- Clear lower body of a submersible aquarium filter. It admits water at its −x end and keeps raw and filtered water apart. The dirt must show.
- Datum: centre of the oval section, z up from the filter's base, glass toward +y.
- Pump head: 81.4 × 41.4 mm oval. Its lower edge, which meets the rim, sweeps up at radius 470 mm from z 169.5 at x = −41 to z 176.7 at x = 41. Its skirt, 78.9 × 38.9 mm, enters 7 mm. A 12 mm wide catch at x = 0 on each long side, z 165.8 to 168.4, stands 0.5 mm proud. Hand release.
- Pump baffle: face at x = −13.5, down to z 160.2.
- Bottom cap: 73.7 × 33.7 mm upstand, flange top at z 1, 5.7 mm studs at x = 0, z 8.2. Its ribs carry the media at z 7. Water comes down behind the foam holder and passes to the media under the divider, so the way below z 7 stays open.
- Foam holder: x −26.8 to −17.7, from z 3.
- Wall bracket: flanges 28.1 mm wide, z 112 to 132, glass-side face at y 22.1, on a 22 mm wide body. Its barbs click over the top of the rails at z 133.8. The filter drops onto it; 8 N hangs there, and a 50 N push on the filter's top, as far out as x = −20, comes down on it as well.
- Intake openings at most 2 mm.
- 60,000 a year.

The dirt must show, so this is tinted SAN, injection moulded on a long core pulled from the rim. A short core from the foot meets it at z 7 and forms the way under the divider. The outside has 0.8° of draft and the wall is 1.8 mm.

The collar thins to 1.4 mm, so that it bows over the head's catches. They land in windows 13 × 2.6 mm.

The divider stands just behind the baffle's face. It is 0.9 mm thick at the top and about 3.6 mm at the foot, because the core on each side of it needs draft. Two V-shaped ribs guide the foam holder.

Sixteen slots, 1.6 mm wide, stay under the 2 mm limit. They stand in two rows with a 3 mm tie between, which halves the span of the bars. Slides form the slots, the catch windows and the 6 mm stud holes. The one for the +y catch window reaches down to the top of the rails, which stand 3 mm outside the rim and would otherwise lock in the mould.

The bracket's rails are closed at the top, where the 8 N rests on the flanges. The 50 N push can fall at x = −20, outside the rails, which bear at about x = ±12. The −x side then bears up to 8/2 + 50 × 32/24 = 71 N. Even if its top, 1.8 mm thick and 4.8 mm wide, were held by the canister's wall alone, 1.7 mm from the load, it would bend at 47 MPa; SAN breaks at about 70 MPa. Their mouths flare to find the bracket.

The part in CadQuery (millimetres):

```python
"""Canister."""

import math
import cadquery as cq

HALF_L, HALF_W, END_R = 41, 21, 17  # the oval section, at the canister's rim
RIM, RIM_LOW, RIM_R = 171.5, 169.5, 470  # the rim sweeps up from the -x end
DRAFT = 0.6
FINE_DRAFT = 0.5
PLAY = 0.15
CAN_DRAFT, CAN_WALL, COLLAR_WALL, COLLAR = 0.8, 1.8, 1.4, 7
FOOT = 1
PLENUM = 7
DIVIDER_X, DIVIDER_T, DIVIDER_TOP = -13, 0.9, 163.2
GUIDE_ANGLE = 20
FLUTES, FLUTE_PITCH = 12, 1.2
INLETS, INLET_PITCH, INLET_W, INLET_Z = 8, 3, 1.6, (3.5, 46)
INLET_TIE = 3  # halves the span of the bars between the slots
STUD_Z = 8.2
STUD_HOLE = 6
ARCH_W = 10
CATCH_W = 12
CATCH_Z = (165.8, 168.4)
RAIL_X, RAIL_Y, RAIL_Z, RAIL_TOP, RAIL_WALL = 14.2, 22.2, (108, 132), 133.8, 1.6  # pocket for the bracket
PRE_X = -26.8
DECK = 177.5
BRACKET_HALF = 11
SIDE_R = ((HALF_L - END_R) ** 2 + HALF_W**2 - END_R**2) / (2 * (HALF_W - END_R))


def rise(length, angle):
    return length * math.tan(math.radians(angle))


def can_inset(z):
    return rise(RIM - z, CAN_DRAFT)


def oval(z, inset=0):
    """The body's section: two flat arcs and two round ends."""
    k = (SIDE_R - inset) / (SIDE_R - END_R)
    x, y = (HALF_L - END_R) * k, (SIDE_R - HALF_W) * (k - 1)
    return (
        cq.Workplane("XY", origin=(0, 0, z))
        .moveTo(x, y)
        .threePointArc((0, HALF_W - inset), (-x, y))
        .threePointArc((inset - HALF_L, 0), (-x, -y))
        .threePointArc((0, inset - HALF_W), (x, -y))
        .threePointArc((HALF_L - inset, 0), (x, y))
        .close()
    )


def tapered(width, depth, z0, z1, angle=DRAFT, at=(0, 0)):
    """A block drawn from z0 to z1, its walls leaning in toward z1, or out if the angle is negative."""
    if angle < 0:
        growth = 2 * rise(abs(z1 - z0), -angle)
        return tapered(width + growth, depth + growth, z1, z0, -angle, at)
    return cq.Workplane("XY", origin=(at[0], at[1], z0)).rect(width, depth).extrude(z1 - z0, taper=angle)


def arch(width, z0, z1):
    """Square at z0 and round at z1, through the wall on the +y side."""
    centre = z1 - width / 2
    return (
        cq.Workplane("XZ", origin=(0, 25, 0))
        .moveTo(-width / 2, z0)
        .lineTo(width / 2, z0)
        .lineTo(width / 2, centre)
        .threePointArc((0, z1), (-width / 2, centre))
        .close()
        .extrude(10)
    )


def up_wall(points, y, z, length):
    """A small section drawn upward from (0, y, z), following the canister's draft."""
    section = cq.Workplane("XY", origin=(0, y, z)).polyline(points).close().val()
    direction = cq.Vector(0, rise(length, CAN_DRAFT), length)
    return cq.Workplane(obj=cq.Solid.extrudeLinear(section, [], direction))


def both(feature):
    """A feature of one side, and its twin half a turn round."""
    return feature.union(feature.rotate((0, 0, 0), (0, 0, 1), 180))


def can_body(inset, z0, z1):
    """The canister's taper, so far inside its outer face."""
    return oval(z1, inset + can_inset(z1)).extrude(z0 - z1, taper=CAN_DRAFT)


def above_rim(drop=0):
    return cq.Workplane("XZ", origin=(-HALF_L, 100, RIM_LOW + RIM_R)).circle(RIM_R + drop).extrude(200)


def canister_room():
    collar = can_body(COLLAR_WALL, DIVIDER_TOP - 5, DECK + 5).intersect(above_rim(COLLAR + PLAY))
    plenum = oval(0, CAN_WALL + can_inset(PLENUM) - rise(PLENUM, DRAFT)).extrude(PLENUM, taper=DRAFT)
    return can_body(CAN_WALL, PLENUM, DECK + 5).union(collar).union(plenum)


def make_canister():
    canister = can_body(0, FOOT, DECK)

    # Rails for the bracket, closed at the top and flared at the mouth
    rails = (
        tapered(2 * (RAIL_X + RAIL_WALL + 0.3), 12, RAIL_TOP, RAIL_Z[0], at=(0, RAIL_Y + RAIL_WALL + 0.3 - 6))
        .cut(tapered(2 * RAIL_X, 12, RAIL_Z[1], RAIL_Z[0] - 1, -DRAFT, at=(0, RAIL_Y - 6)))
        .cut(tapered(2 * RAIL_X, 12, RAIL_Z[0] + 3, RAIL_Z[0] - 1, -20, at=(0, RAIL_Y - 6)))
        .cut(tapered(2 * BRACKET_HALF + 0.5, 60, RAIL_TOP + 0.2, RAIL_Z[0] - 1, -DRAFT))
    )
    canister = canister.union(rails).cut(canister_room()).cut(above_rim())

    # Divider between the pre-filter and the media chamber
    divider = tapered(DIVIDER_T, 50, DIVIDER_TOP, PLENUM, -FINE_DRAFT, at=(DIVIDER_X, 0))
    canister = canister.union(divider.intersect(can_body(1, 0, DECK)))

    # Guides for the foam holder
    wall = END_R - CAN_WALL - can_inset(PLENUM)
    guide = up_wall([(-1.9, 0.5), (0, -1.6), (1.9, 0.5)], wall, PLENUM, DIVIDER_TOP - PLENUM - 1)
    for a in (GUIDE_ANGLE, 180 - GUIDE_ANGLE):
        canister = canister.union(guide.rotate((0, 0, 0), (0, 0, 1), a).translate((END_R - HALF_L, 0, 0)))

    # Fluted band down each side
    flute = up_wall([(-0.75, 0.15), (0, -0.3), (0.75, 0.15)], SIDE_R - can_inset(0), 0, RIM - COLLAR - 0.5)
    step = math.degrees(FLUTE_PITCH / SIDE_R)
    for k in range(FLUTES):
        turned = flute.rotate((0, 0, 0), (0, 0, 1), (k - (FLUTES - 1) / 2) * step)
        canister = canister.cut(both(turned.translate((0, HALF_W - SIDE_R, 0))))

    # Catch windows in the collar; stud holes with an arch round each
    window = cq.Workplane("XY", origin=(0, 21, CATCH_Z[0])).rect(CATCH_W + 1, 8).extrude(CATCH_Z[1] - CATCH_Z[0])
    canister = canister.cut(both(window))
    stud_hole = cq.Workplane("XZ", origin=(0, 25, STUD_Z)).circle(STUD_HOLE / 2).extrude(10)
    canister = canister.cut(both(stud_hole))
    top = STUD_Z + ARCH_W / 2
    groove = arch(ARCH_W + 2.2, 0, top + 1.1).cut(arch(ARCH_W, -1, top)).cut(can_body(0.5, -1, 20))
    canister = canister.cut(both(groove))

    # Inlet slots, low in the narrow end
    length = (INLET_Z[1] - INLET_Z[0] - INLET_TIE) / 2
    slots = (
        cq.Workplane("YZ", origin=(-HALF_L, 0, sum(INLET_Z) / 2))
        .rarray(INLET_PITCH, length + INLET_TIE, INLETS, 2)
        .slot2D(length, INLET_W, 90)
        .extrude(HALF_L + PRE_X - 3)
    )
    return canister.cut(slots)


result = make_canister()
```
